A child's walking brace has a metal bar behind the pelvis that rocks 7 degrees each way. Design the padding for its rear face, which meets chair backs and clothes.

Datum: the bar's middle, at the height of its two ear screws.
- From the middle outward, the rear face runs 15 mm flat, R266 through 10 degrees forward, 7 flat, R64 through 20 degrees forward, 7 flat, R17 through 30 degrees back, then flat.
- The bar's lower edge is straight, 8 mm below the datum. Its top edge arches from 32 mm above in the middle down to ears of 8 mm radius.
- The pivot's head, 28 mm across, sits 11 mm up and stands 6 mm behind the face.
- M5 screw tips stand out 0.65 mm, 119.4 mm to each side.
- A cloth cover goes over the padding and round the bar's edges.
- 40 a year.

The pivot's head decides the thickness. It stands 6 mm proud, so foam 6 mm thick only comes level with it, and leaves the head bare under the cloth. The bar's middle is flat for only 30 mm and falls away forward on both sides, so a chair back then lands on the head, and the foam round it gives while the head doesn't. A second layer of foam therefore covers the whole back, 3 mm thick and without the middle hole, which makes 9 mm in all. A hard push still finds the head first, through 3 mm of foam where the bar has 9.

Both layers are cut from foam sheet, warmed over the bar and glued together. The pad then keeps the bar's bends, and doesn't pull away where the face turns back near the ears. No glue goes over the pivot's head, which stands still while the bar rocks.

Its outline lies 2 mm inside the bar's all round, which leaves room for the cloth to turn over the edge. That makes it 36 mm high in the middle. The cover's designer is asked to make the cover 3 mm deeper all round than for a single layer, so that it still reaches round the bar's edges.

A 29 mm hole in the first layer clears the pivot's head by 0.5 mm all round. It leaves 2.5 mm of foam below and 4.5 mm above, so the layer stays in one piece, though that lower bridge needs care in handling until the second layer is glued over it. Holes of 5.5 mm at the ears go through both layers and let the screw tips in, so the foam sits down on the metal.

The part in CadQuery (millimetres):

```python
"""Rocker pad. x = 0 and z = 0 lie on the brief's datum, and z is up. y = 0 is the bar's front face and -y is rearward, so the pad begins on the rear face, at y = -6.35."""

import math
import cadquery as cq

HIP_Z = 650
PLATE_T = 6.35
BAND_RUN = [15, (220, 10), 7, (52, 80), 26]  # its inner face
PIVOT_Z = 702
PIVOT_HEAD = 28
ROCKER_RUN = [15, (260, 10), 7, (58, 20), 7, (23, -30), 27]  # its front face
ROCKER_W, EAR_R = 40, 8
PAD_LAYERS = (6, 3)  # the first is level with the pivot's head, and the second covers it
PAD_T = sum(PAD_LAYERS)
PAD_INSET = 2
PAD_HOLES = (PIVOT_HEAD + 1, 5.5)
LINK_L = 44
LUG_DROP = 3
UPPER_T = 9.5
LEAF_GAP = 0.5
CONNECTOR_T = 4.5
LUG_W = 9


def sin(degrees):
    return math.sin(math.radians(degrees))


def cos(degrees):
    return math.cos(math.radians(degrees))


def spread(start, end, step):
    count = max(round(abs(end - start) / step), 3)
    return [start + (end - start) * k / count for k in range(count + 1)]


def through(rows, at):
    """The row at that place, on curves that pass through the given rows and never overshoot them."""
    k = min(max(sum(row[0] <= at for row in rows) - 1, 0), len(rows) - 2)

    def rate(i):
        return [(b - a) / (rows[i + 1][0] - rows[i][0]) for a, b in zip(rows[i], rows[i + 1])]

    def slope(i):
        return [2 * p * q / (p + q) if p * q > 0 else 0 for p, q in zip(rate(max(i - 1, 0)), rate(min(i, len(rows) - 2)))]

    h = rows[k + 1][0] - rows[k][0]
    t = (at - rows[k][0]) / h
    return [(1 + 2 * t) * (1 - t) ** 2 * a + t * (1 - t) ** 2 * h * p + t * t * (3 - 2 * t) * b + t * t * (t - 1) * h * q
            for a, b, p, q in zip(rows[k], rows[k + 1], slope(k), slope(k + 1))][1:]


def run_points(run, start=(0, 0), heading=0, out=0, step=None):
    """Distance, point and heading at each joint of a run of lengths and (radius, angle) bends, or at steps along it; out shifts it to the right."""
    x, y, far = *start, 0
    stations = [(0, (x + out * sin(heading), y - out * cos(heading)), heading)]
    for leg in run:
        radius, angle = leg if isinstance(leg, tuple) else (0, 0)
        length = radius * math.radians(abs(angle)) or leg
        count = math.ceil(length / step) if step else 1
        for _ in range(count):
            chord = 2 * radius * sin(abs(angle) / count / 2) or length / count
            x, y = x + chord * cos(heading + angle / count / 2), y + chord * sin(heading + angle / count / 2)
            heading, far = heading + angle / count, far + length / count
            stations.append((far, (x + out * sin(heading), y - out * cos(heading)), heading))
    return stations


def whole(half):
    """Run, start and heading of a symmetric bar, from its half."""
    _, (x, y), heading = run_points(half)[-1]
    return [*half[:0:-1], 2 * half[0], *half[1:]], (-x, y), -heading


def shifted(run, out):
    """The run that lies so far to the right."""
    return [(leg[0] + math.copysign(out, leg[1]), leg[1]) if isinstance(leg, tuple) else leg for leg in run]


def along(half, neutral):
    """Point at a distance from the middle, measured on the layer that keeps its length."""
    rows = [(far, x, y - neutral, heading) for far, (x, y), heading in run_points(shifted(half, neutral), step=1)]

    def spot(u, out, z):
        x, y, heading = through(rows, abs(u))
        return cq.Vector(math.copysign(x + (out - neutral) * sin(heading), u), y - (out - neutral) * cos(heading), z)

    return spot


def bent(outline, half, inner, outer):
    """A flat outline, bent along a symmetric run, between two offsets."""
    spot = along(half, (inner + outer) / 2)
    flat = [outline.positionAt(t) for t in spread(0, 1, 2 / outline.Length())[:-1]]
    blank = strip(*whole([*half[:-1], half[-1] + 6]), -inner, outer).extrude(80).translate((0, 0, -25))
    rails = [
        cq.Edge.makeSpline([spot(p.x, out, p.y) for p in flat], periodic=True, parameters=list(range(len(flat) + 1)))
        for out in (inner - 1, outer + 1)
    ]
    parts = blank.val().split(cq.Face.makeRuledSurface(*rails)).Solids()
    return cq.Workplane(obj=min(parts, key=lambda part: part.BoundingBox().zlen))


def strip(run, start, heading, left, right):
    """The section of a bent strip whose faces lie left and right of the run."""
    near, far = [[point for _, point, _ in run_points(run, start, heading, out)] for out in (-left, right)]
    section = cq.Workplane("XY").moveTo(*near[0])
    for leg, point in zip(run, near[1:]):
        section = section.tangentArcPoint(point, relative=False) if isinstance(leg, tuple) else section.lineTo(*point)
    section = section.lineTo(*far[-1])
    for leg, point in zip(run[::-1], far[-2::-1]):
        section = section.tangentArcPoint(point, relative=False) if isinstance(leg, tuple) else section.lineTo(*point)
    return section.close()


UPPER_X = run_points(BAND_RUN, out=PLATE_T)[-1][1][0]
CONNECTOR_W = UPPER_T + LEAF_GAP
LINK_X = UPPER_X + CONNECTOR_W + CONNECTOR_T - LUG_W / 2
LUG_Z = HIP_Z - LUG_DROP
EAR_Z = LUG_Z + LINK_L


def ear_reach(neutral):
    far, (x, _), _ = run_points(shifted(ROCKER_RUN, neutral))[-1]
    return far - x + LINK_X


def rocker_outline(neutral, grow=0):
    """Straight below, arched above, round at the ears."""
    reach, r, rise = ear_reach(neutral), EAR_R + grow, ROCKER_W - EAR_R + grow
    arch = (reach**2 + rise**2 - r**2) / (2 * (rise - r))
    lean = math.degrees(math.asin(reach / (arch - r)))
    x, z = reach + r * sin(lean), r * cos(lean)
    return (
        cq.Workplane("XY")
        .moveTo(-reach, -r)
        .lineTo(reach, -r)
        .threePointArc((reach + r, 0), (x, z))
        .threePointArc((0, rise), (-x, z))
        .threePointArc((-reach - r, 0), (-reach, -r))
        .close()
        .val()
    )


def rocker_holes(middle, ears):
    """The middle one ends under the pad's second layer; the ears lie further forward, and theirs go right through."""
    return (
        cq.Workplane("XZ", origin=(0, -PLATE_T - PAD_LAYERS[0], 0))
        .pushPoints([(0, PIVOT_Z - EAR_Z)])
        .circle(middle / 2)
        .pushPoints([(LINK_X, 0), (-LINK_X, 0)])
        .circle(ears / 2)
        .extrude(-60)
    )


pad = bent(rocker_outline(PLATE_T + PAD_T / 2, -PAD_INSET), ROCKER_RUN, PLATE_T, PLATE_T + PAD_T)
pad = pad.cut(rocker_holes(*PAD_HOLES))

result = pad
```
